Behind each drive wheel of a floor grinder there is an open end between the frame and the side guard, and the tyre throws grit and slurry into it. Design the plate that closes it; one design should serve both sides.

Measure x aft from the wheel axle, y out from the machine's centreline and z up from the floor. The frame rail's outer face is at y 440. The guard, 8 mm steel plate, has its inner face at y 542 and comes off sideways. Its front edge slopes from x 59, z 488 down to x 248, z 266, where it bends inward. From that bend the outside of its lower flange slopes in and down to y 445, z 218, with its front edge in the same plane as the slope. The deck's underside is at z 488. The tyre has a radius of 205 about z 205; keep 20 mm clear of it.

There is no load beyond thrown grit. We need 120 a year.

The plate only has to stop grit, clear the tyre and let the guard come off. A flat plate laid along the guard's sloping edge does this, and being flat it fits either side. That slope passes 228 mm from the axle, so a front face in its plane stays 23 mm off the tyre, with the thickness lying behind it.

It is laser-cut from 8 mm S235, the same plate as the guard, and welded to the rail along one edge. The width is 101.5 mm, which leaves 0.5 mm to the guard so that the guard slides off freely.

The slope is 291.6 mm long; the plate is 265.6 along the guard and 325.6 along the rail. It stops 10 mm short at the top, because its square-cut rear edge stands 5 mm higher than the front one and would otherwise run into the deck. At the guard it stops 16 mm short at the bottom, clear of the bend. A square end there would leave too big an opening: the guard's flange falls away toward the rail, so the gap would grow from about 5 mm at the guard to about 70 mm at the rail, and grit would get in. The rail edge therefore runs 60 mm further down, and the lower end is cut aslant from there to the corner at the guard. That leaves about 10 mm above the flange, which only moves away from the plate as the guard slides off. The plate stays in its plane, clear of the tyre, and turned over it fits the other side.

The model, in CadQuery:

```python
"""Arch plate, drawn flat.

x runs up the guard's sloping edge from its foot (x 248, z 266 on the machine), y out from the rail to the guard; z = 0 is the face toward the tyre on the left side, and the right plate is turned over.
"""

import math
import cadquery as cq

BODY_Y = 550
DECK_Z = 488
RAIL_Y = 440
SILL_Z = 266
ARCH_TOP_X, ARCH_FOOT_X, GUARD_T = 59, 248, 8

ARCH_LENGTH = math.hypot(ARCH_FOOT_X - ARCH_TOP_X, DECK_Z - SILL_Z)


def make_arch_plate():
    """Its lower end follows the guard's flange, down toward the rail."""
    top, wide = ARCH_LENGTH - 10, BODY_Y - GUARD_T - 0.5 - RAIL_Y
    return (
        cq.Workplane("XY")
        .polyline([(16 - 60, 0), (top, 0), (top, wide), (16, wide)])
        .close()
        .extrude(GUARD_T)
    )


result = make_arch_plate()
```
